Design the scrubbing surface for the inner part of a pool robot's roller. It loosens algae and dirt from tiles, concrete and liner without scratching them.

It sits on a plastic tube 68 mm across. Along the tube, measured from the robot's middle, it has the space from 5.5 mm, where a disc of 50 mm radius stands, to 103 mm, where a foam ring begins. The disc is pressed into the tube's end and can be pulled out. The pool's surface runs 53.4 mm from the tube's axis, and the nearest fixed edge is about 56 mm away. The roller turns at 68 rpm in both directions while the robot travels at 15 m/min, so the tips rub as well as roll.

Our customer's staff change it themselves when it is worn, with the roller out of the robot. It lives in chlorine and salt water. Each robot has four, so 20,000 a year.

Wear decides the fixing: staff have to pull the old one off and push a new one on. I make it a closed sleeve of soft TPE with a bore of 66.6 mm. It is stretched by about 2 % on the 68 mm tube and grips without glue or clips. Its wall is 2.9 mm.

Sixteen blades run along it, tapering from 2.4 to 1.2 mm, up to a radius of 54 mm as moulded. The stretch on the tube carries them out by 0.7 mm, to 54.7 mm. That is 1.3 mm beyond the pool's surface, so the tips bend and wipe, and it leaves about 1.3 mm to the fixed edge. They stand about 18 mm free, soft enough for a liner.

Blades alone would only wipe across. Between each two I set a row of seven short tufts, slanted 45° one way and then the other, 1 mm lower than the blades. On the tube they reach only 0.3 mm beyond the pool's surface, so they scrub the tiles and the edges of joints in both directions of travel, but not the bottom of a deep joint. It is 96.5 mm long, from 6.5 to 103.

The model, in build123d:

```python
"""Brush sleeve."""

import math
from build123d import *

FIN_R = 54
SLEEVE_X = (6.5, 103)
BLADES = 16
TUFT_PITCH = 13.5
STRETCH = 0.021
TUBE_D = 68
SPACE = {"x": lambda u, v, w: Vector(w, u, v), "y": lambda u, v, w: Vector(u, w, v), "z": lambda u, v, w: Vector(u, v, w)}


def tan(degrees):
    return math.tan(math.radians(degrees))


def outline(corners, axis, level, inset=0.0):
    """A closed wire through corners (u, v, radius) across an axis, drawn in by inset."""
    flat = [Vector(*c[:2]) for c in corners]
    hand = math.copysign(1, sum(a.cross(b).Z for a, b in zip(flat, flat[1:] + flat[:1])))
    turns = []
    for k, (corner, p) in enumerate(zip(corners, flat)):
        a, b = (p - flat[k - 1]).normalized(), (flat[(k + 1) % len(flat)] - p).normalized()
        p += Vector(-a.Y - b.Y, a.X + b.X) * (hand * inset / (1 + a.dot(b)))
        if len(corner) > 2 and corner[2]:
            r, half = max(corner[2] - inset * math.copysign(1, hand * a.cross(b).Z), 0.3), math.acos(a.dot(b)) / 2
            turns.append([p - a * r * math.tan(half), p + (b - a).normalized() * r * (1 / math.cos(half) - 1), p + b * r * math.tan(half)])
        else:
            turns.append([p])
    turns = [[SPACE[axis](p.X, p.Y, level) for p in turn] for turn in turns]
    edges = []
    for turn, after in zip(turns, turns[1:] + turns[:1]):
        edges += [Edge.make_three_point_arc(*turn)] if len(turn) > 1 else []
        edges += [Edge.make_line(turn[-1], after[0])] if (after[0] - turn[-1]).length > 1e-5 else []
    return Wire(edges)


def prism(corners, axis, a, b, draft=0.0, inset=0.0):
    """An outline extruded along an axis from a to b; it narrows toward b by the draft."""
    if not draft:
        return Solid.extrude(Face(outline(corners, axis, a, inset)), SPACE[axis](0, 0, b - a))
    return stack(corners, axis, [(a, inset), (b, inset + abs(b - a) * tan(draft))])


def stack(corners, axis, levels):
    """An outline carried through levels (place on the axis, inset)."""
    return Solid.make_loft([outline(corners, axis, *level) for level in levels], ruled=True)


def peg(axis, at, a, b, d, draft=0.0):
    """A round pin along an axis, d across at a; it narrows toward b by the draft."""
    foot = Plane(SPACE[axis](*at, a), z_dir=SPACE[axis](0, 0, b - a))
    return Solid.make_cone(d / 2, d / 2 - abs(b - a) * tan(draft), abs(b - a), foot) if draft else Solid.make_cylinder(d / 2, abs(b - a), foot)


def around(shape, count, start=0):
    return [shape.rotate(Axis.Z, start + 360 * k / count) for k in range(count)]


def finned(tube_d, tip, a, b, blades):
    """A soft sleeve: long blades, and between each two a row of short slanted tufts."""
    root, count = tube_d / 2 + 1, round((b - a) / TUFT_PITCH)
    blade = prism([(root, -1.2), (tip, -0.6), (tip, 0.6), (root, 1.2)], "z", a + 0.5, b - 0.5)
    tuft = prism([(root, -1.1), (tip - 1, -0.6), (tip - 1, 0.6), (root, 1.1)], "z", -3.5, 3.5)
    tufts = [tuft.rotate(Axis.X, 45 * (-1) ** row).translate((0, 0, a + (b - a) * (k + 0.5) / count)).rotate(Axis.Z, 360 / blades * (row + 0.5))
             for row in range(blades) for k in range(count)]
    with BuildPart() as sleeve:
        add(peg("z", (0, 0), a, b, tube_d + 4.4) - peg("z", (0, 0), a, b, tube_d * (1 - STRETCH)))
        add(around(blade, blades) + tufts)
    return sleeve.part


result = finned(TUBE_D, FIN_R, *SLEEVE_X, BLADES)
```
